This plate closes the far end of a screw-driven slide and takes the screw's thrust, 75 N and 100 N at peak, both ways. Measured from the slide's centreline and underside, the channel is 65 mm wide and 27 high, with M3 threads at ±28.5 (heights 4 and 23.5) and 3 mm dowel holes at ±28.5 (height 10.5). The screw's axis is at height 22. It runs in two 4 x 12 x 4 bearings with a 0.1 shim between their outer rings and a thin M4 nut outside. A 2 mm three-cornered clamp plate, point down and flush inside, holds the outer rings; it has M2.5 threads on a 9.6 radius and corners rounded to 3. Two rubber buffers, 8 x 8 with M3 inserts, sit at ±12.5, height 15, and must stand 2 mm proud inward. Loads on the carriage overhang at height 35.8. We need 80 a year.

The bearings must be square and central to the channel, so their bore and the two dowel holes are milled from the inner face in one set-up. 6061 is stiff enough and anodises; the fitted holes are masked.

Thickness adds up from the inner face: 2 mm of clamp plate and 8.1 of bearings and shim, then a lip. At 12 mm thick, with a 0.8 recess round the nut, the lip is 1.1 mm. It carries the pull of the clamp plate's screws as well as the thrust. Tightened to 0.15 N m, the three M2.5 screws pull with about 300 N each, so with 100 N of thrust the lip sees at most 1000/(π x 12 x 1.1) = 24 MPa in shear; 6061-T6 yields at about 160. The clamp plate's recess is 2.3 deep, so the plate stands 0.3 off its floor and always bears on the outer ring.

The buffers sit in pockets 6 mm deep, which leaves 2 mm proud. All screw heads on the outer face are sunk. The plate is 34 high, 1.8 below anything that overhangs the carriage.

CAD program (build123d, mm):

```python
"""End plate."""

import math
from build123d import *

X = Vector(1, 0, 0)


def ring_of(radius, count, start=0):
    return [(radius * math.cos(math.radians(start + 360 * k / count)), radius * math.sin(math.radians(start + 360 * k / count))) for k in range(count)]


CLEARANCE = {2: 2.4, 2.5: 2.9, 3: 3.4, 4: 4.5, 6: 6.6}
COUNTERBORE = {2: 4.2, 2.5: 5, 3: 6, 4: 8, 6: 11}
SINK = {2: 2, 2.5: 2.7, 3: 3.2, 4: 4.4, 6: 3.5}  # M6 for button heads
DOWEL_LENGTH, DOWEL_PROUD = {2.5: 6, 3: 8, 4: 10}, {2.5: 3, 3: 4, 4: 4}  # ISO 2338
DOWEL_PRESS, DOWEL_SLIP = {2.5: 2.48, 3: 2.98, 4: 3.98}, {2.5: 2.53, 3: 3.03, 4: 4.03}
LEAD_IN = 0.4
PRELOAD_SHIM = 0.1  # between the outer rings of a bearing pair, picked to suit its play; the nut draws the inner rings together
STAGE_WIDTH = 65
END_PLATE_THICK = 12
END_PLATE_HIGH = 34
BUMPER_HIGH = 2
BUFFER_D = 8
BUFFER_HIGH = 8
BUFFER_PLAY = 0.2
BUFFER_SEAT, BUFFERS = BUFFER_HIGH - BUMPER_HIGH, [(side * 12.5, 15) for side in (-1, 1)]
SCREW_Z = 22
PLATE_SCREWS = [(side * 28.5, z) for side in (-1, 1) for z in (4, 23.5)]
PLATE_DOWELS = [(side * 28.5, 10.5) for side in (-1, 1)]
THRUST_BEARING = (4, 12, 4)
NUT_ROOM_D = 12.5
NUT_ROOM = 0.8
RETAINER_SCREWS = ring_of(9.6, 3, -90)
RETAINER_HOLE, RETAINER_THICK, RETAINER_CORNER, RETAINER_PLAY = 10.5, 2, 3, 0.1
RETAINER_GAP = 0.3  # the retainer stands off its recess's floor, so that it clamps the narrowest bearings too
THRUST_SEAT = RETAINER_THICK + 2 * THRUST_BEARING[2] + PRELOAD_SHIM


def facing(way, points, across=None):
    """Places on a face that looks along way."""
    return [Location(Plane(origin=p, x_dir=across, z_dir=way)) for p in points]


def drill(way, points, d, deep):
    with Locations(*facing(way, points)):
        Cylinder(d / 2, deep, align=(Align.CENTER, Align.CENTER, Align.MAX), mode=Mode.SUBTRACT)


def counterbore(way, points, size, through, sink=None):
    drill(way, points, CLEARANCE[size], through)
    drill(way, points, COUNTERBORE[size], sink or SINK[size])


def seat(way, points, d, deep):
    """A fitting bore with its lead-in."""
    drill(way, points, d, deep)
    with Locations(*facing(way, points)):
        Cone(d / 2 - 0.1, d / 2 + LEAD_IN, LEAD_IN + 0.1, align=(Align.CENTER, Align.CENTER, Align.MAX), mode=Mode.SUBTRACT)


def dowel_holes(way, points, size, fit, deep=None):
    """Reamed holes for dowels, which are pressed into one piece and slip into the other."""
    inside = DOWEL_PROUD[size] if fit is DOWEL_SLIP else DOWEL_LENGTH[size] - DOWEL_PROUD[size]
    seat(way, points, fit[size], deep or inside + 1)


def retainer_outline(play=0):
    with BuildSketch() as outline:
        Polygon(*RETAINER_SCREWS, align=None)
        offset(amount=RETAINER_CORNER + play)
    return outline.sketch


thick = END_PLATE_THICK
with BuildPart() as plate:
    with BuildSketch(Plane.YZ) as outline:
        Rectangle(STAGE_WIDTH, END_PLATE_HIGH, align=(Align.CENTER, Align.MIN))
        fillet(outline.vertices().group_by(Axis.Y)[-1], 1.5)
    extrude(amount=thick)
    recess = RETAINER_THICK + RETAINER_GAP  # the retainer bears on the outer ring, not on this floor
    extrude(Plane.YZ.shift_origin((0, 0, SCREW_Z)) * retainer_outline(RETAINER_PLAY), amount=recess, mode=Mode.SUBTRACT)
    seat(-X, [(recess, 0, SCREW_Z)], THRUST_BEARING[1], THRUST_SEAT - recess)
    drill(X, [(thick, 0, SCREW_Z)], RETAINER_HOLE, thick)
    drill(X, [(thick, 0, SCREW_Z)], NUT_ROOM_D, NUT_ROOM)
    counterbore(X, [(thick, y, SCREW_Z + z) for y, z in RETAINER_SCREWS], 2.5, thick)
    counterbore(X, [(thick, y, z) for y, z in PLATE_SCREWS + BUFFERS], 3, thick)
    drill(-X, [(0, y, z) for y, z in BUFFERS], BUFFER_D + BUFFER_PLAY, BUFFER_SEAT)
    dowel_holes(-X, [(0, y, z) for y, z in PLATE_DOWELS], 3, DOWEL_PRESS)

result = plate.part
```
